Behind the seam of a toy robot's left arm, this half covers the shoulder shaft and clamps the fist; 300,000 a year. With x from the figure's centre plane, z from the shoulder axis and y rearward from the seam, the shaft is 7.5 mm across to x 30 and its 3 mm core wire runs on to x 31.2, with a 9 mm head at x 24.6 to 25.6 and a friction ring at x 26.6 working in a 7.7 mm bore. The front half offers a 2.4 mm socket, 5.4 mm deep, at x 25.4, z −7.4, and screw pilots at x 28.4, z 7 and x 38, z −31.9. The screws are 2.3 mm, 8 mm long at the shoulder and 10 mm at the wrist, with heads 4.4 mm across. The fist's spigot, 7.6 by 3.2 mm, enters at x 38, z −37, bent 12° forward. The two halves together bear 67 N outward on the fist and, separately, 90 N along the arm.

Both screws are driven from behind, so this half holds their heads. Each head sits in a 4.9 mm well with a 2.5 mm hole. At the shoulder the well's floor is 1.6 mm thick, which leaves 6.4 mm of the 8 mm screw for the front half. The wrist screw's head seats 4.8 mm behind the seam, and the end of its well lies on the fist's spigot.

A 2.2 mm pin, 3.2 mm long with a bevelled tip, finds the front half's socket before the screws go in.

The part is ABS, moulded with a straight draw from the seam and 1.4 mm walls. The upper arm keeps thick flanks round a small oval core, because it carries half of the sideways bending. The outer shaft seat flares at the seam to let the friction ring in without nipping it.

CAD program (CadQuery, mm):

```python
"""Left arm rear."""

import math
import cadquery as cq

FRONT, REAR = -1, 1  # the robot faces -y, and its shells part at y = 0
REACH = 40  # longer than any half of the figure is deep
DRAFT, RIB_DRAFT = 1, 0.6
ARM_WALL = 1.4
YOKE_X = 21
RELIEF = 0.6
SCREW_HOLE, WELL_D, WELL_WALL, WELL_FLOOR = 2.5, 4.9, 1, 1.6
HUB_X = YOKE_X + 0.3
ARMOUR = [(HUB_X, -4.2, 4.2, 4.2), (21.7, -9.2, 7.6, 7.8), (23.2, -12.2, 10, 9.8), (25.6, -12.2, 11.3, 10.7),
          (28.2, -9.8, 11.8, 10.6), (30.8, -5, 11.4, 9.2), (32.7, 0, 10, 6.4), (33.6, 4.2, 7.6, 1.8)]
STRAPS = [(7.8, -0.6, 0.45), (5, 1.6, 0.9)]  # width, z of the rounded end, rise
STRAP_X, STRAP_LEAN = 26.4, 11
ARM_X = 38
ELBOW_Z, UPPER_ARM_R, UPPER_ARM_BEND, UPPER_ARM_SWEEP = -15, 4.5, 11.5, (-18, 75)
UPPER_ARM_CORE = (1.6, 3)  # half width and depth of the oval core; the thick flanks bear a sideways pull of 67 N on the hand
ELBOW_FUNNEL = [(1, -15.5), (9, -23.5), (9, -REACH)]  # the long left forearm's room opens as a cone under those flanks: radius, z
COLLAR_R, COLLAR_DEPTH, COLLAR_AT = 7.2, 4.5, 63
COLLAR_GROOVE = [(6.7, 1.1), (7.4, 0.7), (10, 0.6), (10, 1.6), (6.7, 1.5)]  # parts the left collar from the armour: radius, height
FOREARM = [(-40, 5.6), (-37, 5.8), (-35.6, 6.4), (-31, 8), (-25, 8.5), (-19.5, 7.6), (-16.4, 5.9), (-14.6, 2.8)]  # z, radius
WRIST_Z, WRIST_BEND, WRIST_GAP = -37, 12, 0.15
FOREARM_RIB = [(4.4, -35.2), (4.2, -31), (2, -27), (2, -17.5)]
ELBOW_RING, WRIST_RING = (-16, 5.3, 0.8), (-35.2, 6.2, 0.7)  # z, radius, bead
ELBOW_DISC = (ARM_X + 8.9, -24.5, 3.6, 0.6, 2)
ARM_SCREW, ARM_PIN = (28.4, 0, 7), (25.4, -7.4)
PIN_D, PIN_L, PIN_BOSS_D = 2.2, 3.2, 3.4  # locates the halves
TONGUE_W, TONGUE_T, TONGUE_PLAY, CUFF_T = 7.6, 3.2, 0.1, 1.8
EYE_UP = 5.4
WRIST_SEAT = 4.8  # y of the screw's head
END_PLAY = 0.3
SEAT_PAD = 6.5
CORE_WIRE_D = 3
CORE_WIRE_X = 31.2
SHAFT_HEAD_T = 1
ARM_SEAT_D, GRIP_X, SHAFT_END_X = 7.7, 24.3, 30
RING_CORD = 1
RING_X = 26.6
RING_MOUTH, RING_MOUTH_DEPTH = 8.6, 1.8  # each arm half's seat flares at the seam, so that it cannot nip the ring
OUTER_SEAT_X = GRIP_X + SHAFT_HEAD_T + 2 * END_PLAY
ALONG_X = cq.Plane((0, 0, 0), (0, 0, 1), (-1, 0, 0))


def spaced(rows, count):
    """Rows at even steps along smooth curves through the given ones."""
    steps = [math.hypot(b[0] - a[0], max(abs(v - u) for u, v in zip(a[1:5], b[1:5]))) for a, b in zip(rows, rows[1:])]
    run = [0]
    for step in steps:
        run.append(run[-1] + step)
    rates = [[(v - u) / h for u, v in zip(a, b)] for a, b, h in zip(rows, rows[1:], steps)]
    slopes = [rates[0], *([math.copysign(min(abs(p * k + q * h) / (h + k), 2.5 * abs(p), 2.5 * abs(q)), p) if p * q > 0 else 0
                           for p, q in zip(a, b)] for a, b, h, k in zip(rates, rates[1:], steps, steps[1:])), rates[-1]]
    out = []
    for s in (run[-1] * i / (count - 1) for i in range(count)):
        k = max(i for i in range(len(steps)) if run[i] <= s)
        t, h = (s - run[k]) / steps[k], steps[k]
        out.append([(1 + 2 * t) * (1 - t) ** 2 * a + t * (1 - t) ** 2 * h * p + t * t * (3 - 2 * t) * b + t * t * (t - 1) * h * q
                    for a, b, p, q in zip(rows[k], rows[k + 1], slopes[k], slopes[k + 1])])
    return out


def grown(rows, by):
    """The rows of a body whose surface lies `by` further out; negative for the room inside a wall."""
    fine, way, out = spaced(rows, 800), math.copysign(1, by), []
    first, last = fine[0][0] - 0.9 * by, fine[-1][0] + 0.9 * by
    for z in (first + (last - first) * (1 - math.cos(math.pi * i / 200)) / 2 for i in range(201)):
        near = [(row, math.sqrt(by**2 - (row[0] - z) ** 2)) for row in fine if abs(row[0] - z) < abs(by)]
        sizes = [s * way * max(s * way * row[i] + d for row, d in near) for i, s in ((1, -1), (2, 1), (3, 1), (4, 1))]
        if min(sizes[1] - sizes[0], 2 * sizes[2], 2 * sizes[3]) > 1.5 and (by > 0 or first - 0.1 * by <= z <= last + 0.1 * by):
            out.append([z, *sizes, *rows[0][5:]])
    return out


def ring(z, x0, x1, front, rear, full_front, full_rear):
    """A section that is widest on the seam, so that both halves draw."""

    def point(step):
        quarter, t = divmod(step % 24 / 6, 1)
        x, y, k = ((x0, -front, full_front), (x1, -front, full_front), (x1, rear, full_rear), (x0, rear, full_rear))[int(quarter)]
        t = 1 - t if quarter % 2 else t
        across, deep = (1 - t) ** 2 * (1 + 2 * t) + 3 * k * t * t * (1 - t), t * t * (3 - 2 * t) + 3 * k * t * (1 - t) ** 2
        return cq.Vector((x0 + x1) / 2 * (1 - across) + x * across, y * deep, z)

    def arc(first, last):
        ways = [(point(first + 0.01) - point(first)) * 100, (point(last) - point(last - 0.01)) * 100]
        return cq.Edge.makeSpline([point(i) for i in range(first, last + 1)], tangents=ways,
                                  parameters=[float(i) for i in range(last - first + 1)], scale=False)

    return cq.Wire.assembleEdges([arc(-2, 14), arc(14, 17), arc(17, 22)])


def form(rows, by=0, count=20):
    """A smooth body through rows."""
    rows = spaced(grown(rows, by) if by else rows, count)
    # A short straight run of close sections at each end keeps the loft from curling there
    start, end = ([[u + (v - u) * i / 12 for u, v in zip(a, b)] for i in range(9)] for a, b in (rows[:2], rows[:-3:-1]))
    return cq.Solid.makeLoft([ring(*row) for row in start + rows[1:-1] + end[::-1]])


def whole(half, x=0):
    """A symmetric outline from its half."""
    return [(x + u, z) for u, z in half] + [(x - u, z) for u, z in reversed(half)]


def revolved(outline, plane):
    """A closed outline of (radius, height) points turned about the plane's normal."""
    body = cq.Workplane("XZ").polyline(outline).close().revolve(360, (0, 0, 0), (0, 1, 0)).rotate((0, 0, 0), (0, 0, 1), 37)
    return cq.Workplane(obj=body.val().moved(cq.Location(plane)))


def turned(profile, plane):
    """A profile of (radius, height) points turned about the plane's normal."""
    return revolved([(0, profile[0][1]), *profile, (0, profile[-1][1])], plane)


def along_y(x, y, z, side):
    return cq.Plane((x, y, z), (1, 0, 0), (0, side, 0))


def post(x, y, z, d):
    """A boss that grows from its end face toward the wall."""
    return turned([(d / 2, 0), (d / 2 + REACH * math.tan(math.radians(RIB_DRAFT)), REACH)], along_y(x, y, z, REAR))


def disc(x, z, radius, rise, root):
    """A stepped disc with a domed centre, its axis on the seam."""
    inner, edge = 0.74 * radius, min(0.8, radius / 7)
    top, rim = cq.Vector(0, rise, 0), cq.Vector(inner - 0.1 * rise, 0.45 * rise, 0)
    # The dome leaves its top at a slight slope
    chord = rim - top
    way = cq.Vector(1, -0.06, 0).normalized() + chord.normalized()
    middle = top + way * (chord.Length / way.Length**2)
    return (
        cq.Workplane("XZ")
        .moveTo(0, -root)
        .lineTo(radius + 0.2, -root)
        .lineTo(radius, -edge)
        .radiusArc((radius - edge, 0), -edge * 1.1)
        .lineTo(inner, 0.1)
        .lineTo(rim.x, rim.y)
        .threePointArc((middle.x, middle.y), (0, rise))
        .close()
        .revolve(360, (0, 0, 0), (0, 1, 0))
        .rotate((0, 0, 0), (0, 0, 1), 37)
        .rotate((0, 0, 0), (0, 1, 0), 90)
        .translate((x, 0, z))
    )


def shaft_seat(d, length):
    """A half-round seat for a shaft, open toward the other half."""
    return cq.Workplane("YZ", origin=(-length, -d, 0)).slot2D(3 * d, d).extrude(2 * length)


def screw_well(x, y, z):
    return post(x, y, z, WELL_D + 2 * WELL_WALL)


def well_hole(x, y, z):
    wide = WELL_D / 2 + REACH * math.tan(math.radians(RIB_DRAFT))
    return turned([(SCREW_HOLE / 2, -2), (SCREW_HOLE / 2, WELL_FLOOR), (WELL_D / 2, WELL_FLOOR), (wide, WELL_FLOOR + REACH)], along_y(x, y, z, REAR))


def armour(by=0):
    rows = [(-x, low, high, depth, depth, 0.56, 0.56) for x, low, high, depth in reversed(ARMOUR)]
    return cq.Workplane(obj=form(rows, by).moved(cq.Location(ALONG_X)))


def forearm(by=0):
    return cq.Workplane(obj=form([(z, ARM_X - r, ARM_X + r, r, r, 0.553, 0.553) for z, r in FOREARM], by, 14))


def elbow_plane(angle):
    """A plane across the curved upper arm, `angle` up from the elbow; its normal points toward the shoulder."""
    c, s = math.cos(math.radians(angle)), math.sin(math.radians(angle))
    return cq.Plane((ARM_X - UPPER_ARM_BEND + c * UPPER_ARM_BEND, 0, ELBOW_Z + s * UPPER_ARM_BEND), (c, 0, s), (-s, 0, c))


def wrist(x=0, y=0, z=0):
    """A workplane where the hand sits on its arm, moved within the wrist's own frame."""
    return cq.Workplane("XY", origin=(ARM_X, 0, WRIST_Z)).transformed(rotate=(-WRIST_BEND, 0, 0)).transformed(offset=(x, y, z))


def upper_arm(section):
    """A section swept along the upper arm's curve."""
    first, last = UPPER_ARM_SWEEP
    face = cq.Face.makeFromWires(section).moved(cq.Location(elbow_plane(first)))
    x = ARM_X - UPPER_ARM_BEND
    return cq.Workplane(obj=cq.Solid.revolve(face, last - first, cq.Vector(x, 0, ELBOW_Z), cq.Vector(x, -1, ELBOW_Z)))


def arm_body():
    collar = [(COLLAR_R - 2.4, -0.9), (COLLAR_R - 0.7, -0.6), (COLLAR_R, 0.2), (COLLAR_R, COLLAR_DEPTH)]
    section = cq.Wire.makeCircle(UPPER_ARM_R, cq.Vector(0, 0, 0), cq.Vector(0, 0, 1)).moved(cq.Location((0, 0, 0), (0, 0, 1), 37))
    return armour().union(turned(collar, elbow_plane(COLLAR_AT))).union(upper_arm(section)).union(forearm())


def beaded_ring(z, radius, bead):
    return (
        cq.Workplane("XY")
        .cylinder(2 * bead, radius + bead)
        .edges("%CIRCLE")
        .fillet(0.9 * bead)
        .rotate((0, 0, 0), (0, 0, 1), 37)
        .translate((ARM_X, 0, z))
    )


def wrist_eye():
    """Where the wrist screw crosses the middle of the hand's spigot."""
    return wrist(z=EYE_UP - WRIST_GAP).plane.origin


def wrist_boss():
    """The well of the wrist screw, which ends on the hand's spigot."""
    eye = wrist_eye()
    past = wrist(y=TONGUE_T / 2 - 30, z=-10 - WRIST_GAP).box(30, 30, 30, centered=(True, False, False))
    return screw_well(eye.x, eye.y - 3, eye.z).rotate((eye.x, eye.y, eye.z), (eye.x, eye.y + 1, eye.z), 180).cut(past)


def cuff_wall():
    """Shuts the wrist round the hand's spigot; its inner face leans with the draft, not with the wrist."""
    return (
        cq.Workplane("XY", origin=(ARM_X, 0, WRIST_Z))
        .transformed(rotate=(DRAFT, 0, 0))
        .transformed(offset=(0, 0, CUFF_T - 12))
        .box(24, 24, 12, centered=(True, True, False))
    )


def wrist_socket():
    """The spigot's room in the cuff, open toward the other half."""
    wide, top = TONGUE_W / 2 + TONGUE_PLAY, CUFF_T + 2
    return wrist(y=-4, z=-1 - WRIST_GAP).box(2 * wide, TONGUE_T / 2 + 4, top + 1, centered=(True, False, False))


def ring_mouth():
    """Flares the outer seat at the seam, where the friction ring lies."""
    half = [(-1, RING_MOUTH / 2 + 0.1), (0, RING_MOUTH / 2), (RING_MOUTH_DEPTH, ARM_SEAT_D / 2 - 0.55)]
    return (
        cq.Workplane("YZ", origin=(OUTER_SEAT_X - END_PLAY, 0, 0))
        .polyline(half + [(y, -z) for y, z in reversed(half)])
        .close()
        .extrude(RING_X + RING_CORD - OUTER_SEAT_X + END_PLAY)
    )


def make_left_arm_rear():
    eye, boss, screw_z = wrist_eye(), wrist_boss(), ARM_SCREW[2]
    # The two seats of the cross shaft, tied together through the screw's boss; the outer one runs down into the collar
    seats = [(HUB_X - 1, -SEAT_PAD), (GRIP_X, -SEAT_PAD), (GRIP_X, screw_z - 1.4), (OUTER_SEAT_X, screw_z - 1.4), (OUTER_SEAT_X, -2 * SEAT_PAD),
             (SHAFT_END_X, -2 * SEAT_PAD), (SHAFT_END_X, screw_z + 0.4), (HUB_X - 1, screw_z + 0.4)]
    fittings = [cq.Workplane("XZ", origin=(0, -1, 0)).polyline(seats).close().extrude(-(REACH + 1), taper=-RIB_DRAFT),
                boss, cuff_wall(), post(ARM_PIN[0], 0, ARM_PIN[1], PIN_BOSS_D), screw_well(*ARM_SCREW)]

    half_width, depth = UPPER_ARM_CORE
    core = cq.Wire.makeEllipse(depth, half_width, cq.Vector(0, 0, 0), cq.Vector(0, 0, 1), cq.Vector(0, 1, 0))
    funnel = turned(ELBOW_FUNNEL, cq.Plane((ARM_X, 0, 0), (1, 0, 0), (0, 0, 1)))
    room = armour(-ARM_WALL).union(upper_arm(core)).union(forearm(-ARM_WALL).intersect(funnel))
    for fitting in fittings:
        room = room.cut(fitting)

    elbow_disc = disc(*ELBOW_DISC)
    part = (
        arm_body()
        .union(beaded_ring(*ELBOW_RING))
        .union(beaded_ring(*WRIST_RING))
        .union(elbow_disc)
        .union(elbow_disc.mirror("YZ", (ARM_X, 0, 0)))
    )
    front_half = cq.Workplane("XY").box(200, 100, 300, centered=False).translate((-100, -100, -100))
    part = part.cut(front_half.cut(boss))

    for width, end, rise in STRAPS:
        strap = (
            cq.Workplane("XZ", origin=(STRAP_X, 0, 0))
            .transformed(rotate=(0, 0, -STRAP_LEAN))
            .transformed(offset=(0, end + REACH / 2, 0))
            .slot2D(REACH, width, 90)
            .extrude(-REACH, taper=DRAFT)
        )
        part = part.union(armour(rise).intersect(strap))
    rib = (
        cq.Workplane("XZ", origin=(0, 2, 0))
        .polyline(whole(FOREARM_RIB, ARM_X))
        .close()
        .extrude(-(REACH - 2))
        .edges("|Y")
        .fillet(0.6)
    )
    part = part.union(forearm(RELIEF).intersect(rib))

    part = part.cut(room, clean=False).cut(revolved(COLLAR_GROOVE, elbow_plane(COLLAR_AT)), clean=False)
    hand_room = wrist(z=-20).box(30, 30, 20, centered=(True, True, False))
    part = part.cut(hand_room, clean=False).cut(wrist_socket(), clean=False)
    # Seats for the cross shaft, and room for its wire's end
    part = (
        part.cut(shaft_seat(ARM_SEAT_D, SHAFT_END_X + END_PLAY), clean=False)
        .cut(shaft_seat(CORE_WIRE_D + 2 * END_PLAY, CORE_WIRE_X + 2 * END_PLAY), clean=False)
        .cut(ring_mouth(), clean=False)
    )
    part = part.cut(well_hole(*ARM_SCREW), clean=False).cut(well_hole(eye.x, WRIST_SEAT - WELL_FLOOR, eye.z), clean=False)
    pin = along_y(ARM_PIN[0], 0, ARM_PIN[1], FRONT)
    return part.union(turned([(PIN_D / 2, -1), (PIN_D / 2, PIN_L - 0.3), (PIN_D / 2 - 0.3, PIN_L)], pin), clean=False)


result = make_left_arm_rear()
```
